This is the front half of a trunk belt that keeps a child upright in a walking frame. It lies round the belly and both sides of a trunk up to 240 mm wide. A belt of 50 mm webbing is sewn round its outside at mid-height, 7.5 mm below the hip axis. Two hangers of 38 mm webbing carry it, one on each side, centred 43 mm ahead of the hip axis, from bars 90 mm above that axis. They are sewn to it. If the child slumps, up to 500 N presses on it. It is worn over clothes. 200 are needed each year.

The pad must spread the belt's pull and stay soft at its edges. It is cut flat from 5 mm padded spacer fabric, then laid round a form into a U. Inside it is 245 mm wide with corners of about 70 mm radius, so it follows a trunk instead of folding at the sides.

Each side has a 50 mm straight run, from 15 to 65 mm ahead of the hip axis. The 38 mm hangers are sewn there, on flat material.

The pad is 175 mm high, three and a half times the webbing. Over the 245 mm front, 500 N comes to about 12 kPa. Both edges are crowned by 18 mm in the middle, which makes 211 mm at the belly. The free ends have 30 mm corners, so no point digs in beside the hips.

The model, in CadQuery:

```python
"""Belt pad. The front pad, with round ends and a crown in the middle of both edges.

x runs forward from the hip axis; z = 0 is the pad's mid-height, 7.5 below that axis. BELT_Z counts from the floor."""

import cadquery as cq

BELT_T, BELT_Y, BELT_R, BELT_X, BELT_Z = 5, 125, 70, (15, 135), (705, 880)

(x0, x1), flat, height, crown = BELT_X, BELT_Y - BELT_R - 2, BELT_Z[1] - BELT_Z[0], 18


def block(left):
    """A block with round front corners, its sides at that distance outside the sheet's middle line."""
    return (
        cq.Workplane("XY", origin=(x0, 0, 0))
        .box(x1 + left - x0, 2 * (BELT_Y + left), height, centered=(False, True, True))
        .edges("|Z and >X")
        .fillet(BELT_R + left)
    )


band = block(BELT_T / 2).cut(block(-BELT_T / 2)).edges("|Y and <X").fillet(30)

front = (
    cq.Workplane("YZ", origin=(x1, 0, 0))
    .moveTo(-flat, -height / 2)
    .threePointArc((0, -(height / 2 + crown)), (flat, -height / 2))
    .lineTo(flat, height / 2)
    .threePointArc((0, height / 2 + crown), (-flat, height / 2))
    .close()
    .extrude(BELT_T / 2, both=True)
)

result = band.union(front)
```
